A circuit board rides on the left side of a prosthetic knee's damper, and this housing holds it and keeps water out to IP67; 1,500 a year. Measured back and up from the damper's lower pivot, the flat metal side runs from -7.8 to 25.5, its rear edge slopes forward above 82, in line with the damper's back, and a 1 mm foam pad lies on it; the board, 1 mm thick, spans -5.2 to 23 and 41 to 80.6, with its upper rear corner cut off from 23, 62 to 14.7, 77, has 2 mm holes at 20.3, 60 and at -2.5, 78, and needs 4.5 mm between it and the metal. A harness of 2.5 mm, at 15.3, two motor leads of 1.2 mm, side by side in one 2.5 mm grommet at 19.9, and a lead of 1.6 mm, at 0, leave downward in grommets, and from 34 to 83 the frame's wall leaves 11 mm beside the damper, narrowing to 10 at 91.

The rim must meet foam on flat metal all the way round, so the housing spans -7.5 to 25.3. Its upper rear corner is cut off to follow the slope of the damper's back, and stays inside the flat.

Two M2.5 screws hold it, in lugs above and below the rim, where they do not pierce the sealed space. Feet 0.65 mm high under the lugs land on the metal when the foam is squeezed by about a third, so the seal does not depend on how hard the screws are turned.

The board hangs under the roof on two 1.9 mm pins with 0.6 mm pads, and is glued there, 5 mm off the metal. In all the housing stands 8 mm out, 3 inside the frame's wall.

Three round notches in the lower wall are open at the rim, so grommets slide in with their leads already through them. The two motor leads fill only 2.3 of the 4.9 mm² of their grommet's round hole, and the rest would let water in. So alkoxy-cure silicone, which does not attack PC-ABS, is pressed in round them from one end until it shows at the other, and sets before the housing is screwed on. PC-ABS is moulded with 1.4 mm walls and 2° of draft on them, parted at the rim. The lugs, feet, pins and screw holes are drawn straight, and need 1° before the mould is made.

CAD program (CadQuery, mm):

```python
"""Side housing. x runs back and y up from the damper's lower pivot; z points out from the rim, which lies 0.65 off the metal."""

import math

import cadquery as cq

SIDE_OUTLINE, SIDE_R, SIDE_H, SIDE_WALL = [(-7.5, 34), (25.3, 34), (25.3, 63), (17, 78), (17, 83), (-7.5, 83)], 3.5, 7.35, 1.4
SIDE_FOOT = 0.65
SIDE_SCREWS, SIDE_LUG, SIDE_LUG_T = [(11.6, 88), (9.5, 29)], 7.5, 2.5
THICK_LEAD = 2.5
THIN_LEAD = 1.6
GROMMET_WALL = 0.55
SIDE_NOTCHES = [(15.3, THICK_LEAD), (19.9, THICK_LEAD), (0, THIN_LEAD)]  # u and lead: harness, both motors, gauges
SERVO_PINS, BOARD_T, BOARD_LIFT = [(20.3, 60), (-2.5, 78)], 1, 0.6
DRAFT = 1


def side(u, y=0):
    """The plane of the lower wall's notches (x, z), at u and y; its normal is -y."""
    return cq.Workplane("XZ", origin=(u, y, 0))


def notch(plane, lead):
    """The seat of a grommet, from the rim inward."""
    half = lead / 2 + GROMMET_WALL
    x, z = half * math.cos(math.radians(2)), half + half * math.sin(math.radians(2))
    return (
        plane.moveTo(x, z)
        .threePointArc((0, 2 * half), (-x, z))
        .lineTo(-half - 0.06, 0)
        .lineTo(half + 0.06, 0)
        .close()
    )


def side_outline(inward=0):
    face = cq.Face.makeFromWires(cq.Wire.makePolygon([cq.Vector(*p) for p in SIDE_OUTLINE], close=True))
    corners = [v for v in face.Vertices() if (v.Center() - cq.Vector(*SIDE_OUTLINE[3])).Length > 0.01]
    outline = face.fillet2D(SIDE_R, corners).outerWire()
    if inward:
        outline = outline.offset2D(-inward, "intersection")[0]
    return cq.Workplane("XY").add(outline).toPending()


def side_housing_outside():
    housing = side_outline().extrude(SIDE_H, taper=2 * DRAFT).faces(">Z").edges().fillet(2)
    for (u, w), way in zip(SIDE_SCREWS, (-1, 1)):
        lug = (
            cq.Workplane("XY")
            .box(SIDE_LUG, SIDE_LUG + 3, SIDE_LUG_T, centered=(True, True, False))
            .edges("|Z")
            .fillet(2)
            .translate((u, w + way * 2, 0))
        )
        housing = housing.union(lug)
    feet = cq.Workplane("XY").pushPoints(SIDE_SCREWS).circle(SIDE_LUG / 2 - 0.6).extrude(-SIDE_FOOT)
    holes = cq.Workplane("XY").pushPoints(SIDE_SCREWS).circle(2.9 / 2).extrude(SIDE_H / 2, both=True)
    return housing.union(feet).cut(holes)


roof = SIDE_H - SIDE_WALL
room = side_outline(SIDE_WALL).extrude(roof, taper=2 * DRAFT).faces(">Z").edges().fillet(0.6)
pins = cq.Workplane("XY", origin=(0, 0, roof)).pushPoints(SERVO_PINS)
housing = (
    side_housing_outside()
    .cut(room)
    .union(pins.circle(2.2).extrude(-BOARD_LIFT))
    .union(
        cq.Workplane("XY", origin=(0, 0, roof))
        .pushPoints(SERVO_PINS)
        .circle(0.95)
        .extrude(-(BOARD_LIFT + BOARD_T + 0.8))
    )
)
for u, lead in SIDE_NOTCHES:
    housing = housing.cut(notch(side(u, SIDE_OUTLINE[0][1]), lead).extrude(2 * SIDE_WALL, both=True))

result = housing
```
